Two posts hold up the sheet that covers a gantry's beam, one at each end, and also stop the slide. Take z from the floor of a groove in the beam and y outward from the sheet's screws. The groove is 15.4 mm wide and 2.5 mm deep, and ends at y = 7.5 with 3.2 mm corners; a rail fills it up to y = -3.5. Under the groove are two countersunk holes for M3 x 12 screws, at x = ±4.5, y = -0.3, whose tips reach z = 7.3.

The sheet's underside lies at z = 23, and its countersunk M3 x 8 screws at x = ±6.5 enter 6.5 mm, with the cone reaching 0.35 mm below the sheet. The slide must stop at y = -3, touching at z = 16 to 19.5, with up to 165 N at homing. Parts of it pass at x = ±10.6, and meet its stop face in a root radius of 2.2 mm. Beyond y = 5.5 a roof hangs down to z = 20.2. 1,600 are needed yearly.

The slide pushes high up, so the post wants to tip outward. I give it a foot whose heel lies against the end of the groove, and put the screws 7.8 mm inside that heel. A push of 165 N at z = 17.8 then loads the two screws with 165 x 17.8 / 7.8 = 377 N together, which is little for M3. The heel takes the thrust, so the screws aren't sheared.

The foot is 14.9 mm wide, with 3.5 mm corners that clear the groove's. Above z = 2.7 the body widens to 20 mm, for a broad stop face and room for both sheet screws. That step lies 0.2 mm above the beam, so the post stands only on the groove's floor. Beyond y = 4 the heel is cut down to z = 10, well under the roof.

The body's front corners must clear the root radius beside the slide's stop face, which starts 10.6 - 2.2 = 8.4 mm from the middle. A 1 mm corner would strike it and halt the slide 0.16 mm early, on an edge instead of the face. I round the body's corners to 2 mm, and the foot's front corners with them, so the flat of the stop face ends at x = ±8, short of the root.

It is milled from flat 6061 bar and tapped from both ends. The upper threads open to 4 mm at the mouth, because the screws' cones reach through the thin sheet.

The model, in CadQuery:

```python
"""Cover post. It is also the Y stop: its foot lies against the end of the rail seat, and two screws from below hold it down ahead of its heel. The groove's floor lies at z = 26 here."""

import math
import cadquery as cq

STROKE_Y = 185
GAP = STROKE_Y + 63  # between the sides
LEAD = 0.3
PITCH = {2: 0.4, 2.5: 0.45, 3: 0.5, 4: 0.7}
DRILL_ANGLE = 140
TAP_RUN_OUT = 1.6  # pitches of drilled hole under a thread
RAIL_W = 15
Y_RAIL_SEAT = 26
SMALL_SINK = 0.5
Y_SEAT_L = GAP + 6
SHEET_H = 49
SHEET_SCREW_X, POST_Y = 6.5, GAP / 2 - 4.5
POST_W, POST_R, POST_STEP, POST_HEEL_H, POST_THREAD = 20, 2, 2.7, 36, 7.5  # the corners clear the root radius beside the slide's stop face
POST_FACE, POST_BACK, POST_HEEL = -3, 4, Y_SEAT_L / 2 - POST_Y  # outward from the cover's screws
POST_FOOT, POST_FOOT_R, POST_SCREWS, POST_FOOT_THREAD = RAIL_W - 0.1, 3.5, [(-4.5, -0.3), (4.5, -0.3)], 8.5


def tapped(d, depth, lead=LEAD):
    """The body of a tapped hole down from the origin, with a lead-in and the drill's point."""
    drill = d - PITCH[d]
    bottom = depth + TAP_RUN_OUT * PITCH[d]
    return (
        cq.Workplane("XZ")
        .polyline([
            (0, 0),
            (d / 2 + lead, 0),
            (d / 2, -lead),
            (d / 2, -depth),
            (drill / 2, -depth),
            (drill / 2, -bottom),
            (0, -bottom - drill_point(drill)),
        ])
        .close()
        .revolve(360, (0, 0, 0), (0, 1, 0))
    )


def drill_point(d):
    return d / 2 / math.tan(math.radians(DRILL_ANGLE / 2))


def post_block(width, heel_r, z, height):
    """A length of the post from z up, with its corners rounded."""
    return (
        cq.Workplane("XY", origin=(0, POST_FACE, z))
        .box(width, POST_HEEL - POST_FACE, height, centered=(True, False, False))
        .edges("|Z and <Y").fillet(POST_R)
        .edges("|Z and >Y").fillet(heel_r)
    )


foot = post_block(POST_FOOT, POST_FOOT_R, Y_RAIL_SEAT, POST_STEP)
post = foot.union(
    post_block(POST_W, POST_R, Y_RAIL_SEAT + POST_STEP, SHEET_H - Y_RAIL_SEAT - POST_STEP)
)

# The heel passes under the side cover
post = post.cut(
    cq.Workplane("XY", origin=(0, POST_BACK, POST_HEEL_H))
    .box(POST_W, POST_W, SHEET_H, centered=(True, False, False))
)

sheet_hole = tapped(3, POST_THREAD, SMALL_SINK)
for s in (-1, 1):
    post = post.cut(sheet_hole.translate((s * SHEET_SCREW_X, 0, SHEET_H)))

foot_hole = tapped(3, POST_FOOT_THREAD).rotate((0, 0, 0), (1, 0, 0), 180)
for x, y in POST_SCREWS:
    post = post.cut(foot_hole.translate((x, y, Y_RAIL_SEAT)))

result = post
```
